Background: an upright in the frame of a tray-carrying robot. Heights count from the top of the floor plate.

- It stands on the plate, held by one M5 screw from below on its centre line. Two 6 mm dowels project 6 mm from the plate, 9.2 mm to either side of that line, and must stop it from turning.
- A tie plate rests on its top at 665 mm, with one central M5 screw.
- Four crossbars, 20 mm wide, meet one face, with undersides at 136, 230, 440 and 650 mm.
- Each bar has a bought bracket below it, 30 mm deep, with a 5.8 mm tongue and an M5 screw for a slide-in nut (6 mm slot).
- Bars are lowered from above, and must find their height without measuring.
- The worst load from one bar is 260 N down.
- 40 a year, assembled with hand tools.

Brackets with tongues and slide-in nuts call for a slotted profile, so I saw the post from stock 20 x 20 mm aluminium with 6 mm slots. It needs no welding jig, and a replacement is one cut and a few holes. The length is 665 mm, and the 4.2 mm bore is tapped M5, 15 mm deep, at both ends.

The slots do two more jobs. The floor's dowels stand in two of them and stop the post from turning, and the brackets' tongues slide down a third.

To set the heights I drill four 3 mm holes through the core, at 104.5, 198.5, 408.5 and 618.5 mm. A spring pin in each has its top exactly 30 mm below a bar, where the bracket comes to rest. The pins are driven in from the lowest up, each just before its own bar is lowered: a pin higher up would block the slot for the brackets and nuts below it. The core is strong enough: if a pin alone carried 260 N at the post's face, 10 mm from the centre line, the nearer of the core's two 1.8 mm walls, whose middles are 6 mm apart, would take 260 × 13 / 6 = 563 N. Under a 3 mm pin that is 104 MPa, and 6063-T6 aluminium yields at about 170 MPa.

The part in CadQuery (millimetres):

```python
"""Near post."""

import math
import cadquery as cq

WHEEL_D = 85
AXLE_Z = WHEEL_D / 2
BLOCK_H = 15.5
PANEL_T = 3
SHELL_TOP = 227
PLATE_Z = AXLE_Z + BLOCK_H
PLATE_T = 4
PLATE_TOP, LID_Z = PLATE_Z + PLATE_T, SHELL_TOP - PANEL_T
GASKET_T = 3
GASKET_SQUEEZE = 1
GASKET_Z = LID_Z - GASKET_T + GASKET_SQUEEZE
DECK_T = 4
DECK_Z = GASKET_Z - DECK_T
PROFILE, SLOT, LIP, CAVITY, PROFILE_CORE, WEB, PROFILE_BORE, PROFILE_R, PROFILE_TAP = 20, 6.2, 1.6, 11, 7.8, 1.5, 4.2, 1.5, 15
HALF = PROFILE / 2
NEAR_Z = [292 + 210 * k for k in range(3)]
FRAME_TOP, CAP_T = NEAR_Z[2] + PROFILE, 5
POST_L = FRAME_TOP - CAP_T - PLATE_TOP
GUSSET_DOWN = 30
LID_BAR_Z = DECK_Z - PROFILE
STOP_PIN_D = 3


def profile(length):
    floor, lip, skew = PROFILE_CORE / 2, HALF - LIP, WEB / math.sqrt(2)
    half = [(HALF, SLOT / 2), (lip, SLOT / 2), (lip, CAVITY / 2), (CAVITY / 2 + skew, CAVITY / 2), (floor, floor - skew)]
    slot = cq.Workplane("XY").polyline(half + [(x, -y) for x, y in half[::-1]]).close().extrude(length)
    body = cq.Workplane("XY").rect(PROFILE, PROFILE).extrude(length).edges("|Z").fillet(PROFILE_R)
    for k in range(4):
        body = body.cut(slot.rotate((0, 0, 0), (0, 0, 1), 90 * k))
    return body.cut(cq.Workplane("XY").circle(PROFILE_BORE / 2).extrude(length))


def stop_pin_height(bar_z):
    return bar_z - GUSSET_DOWN - STOP_PIN_D / 2


bars = [LID_BAR_Z, *NEAR_Z]

taps = (
    cq.Workplane("XY")
    .pushPoints([(0, 0)])
    .circle(5 / 2)
    .extrude(PROFILE_TAP)
)
stop_pins = (
    cq.Workplane("YZ")
    .pushPoints([(0, stop_pin_height(z) - PLATE_TOP) for z in bars])
    .circle(STOP_PIN_D / 2)
    .extrude(HALF, both=True)
)

post = (
    profile(POST_L)
    .cut(taps)
    .cut(taps.translate((0, 0, POST_L - PROFILE_TAP)))
    .cut(stop_pins)
)

result = post
```
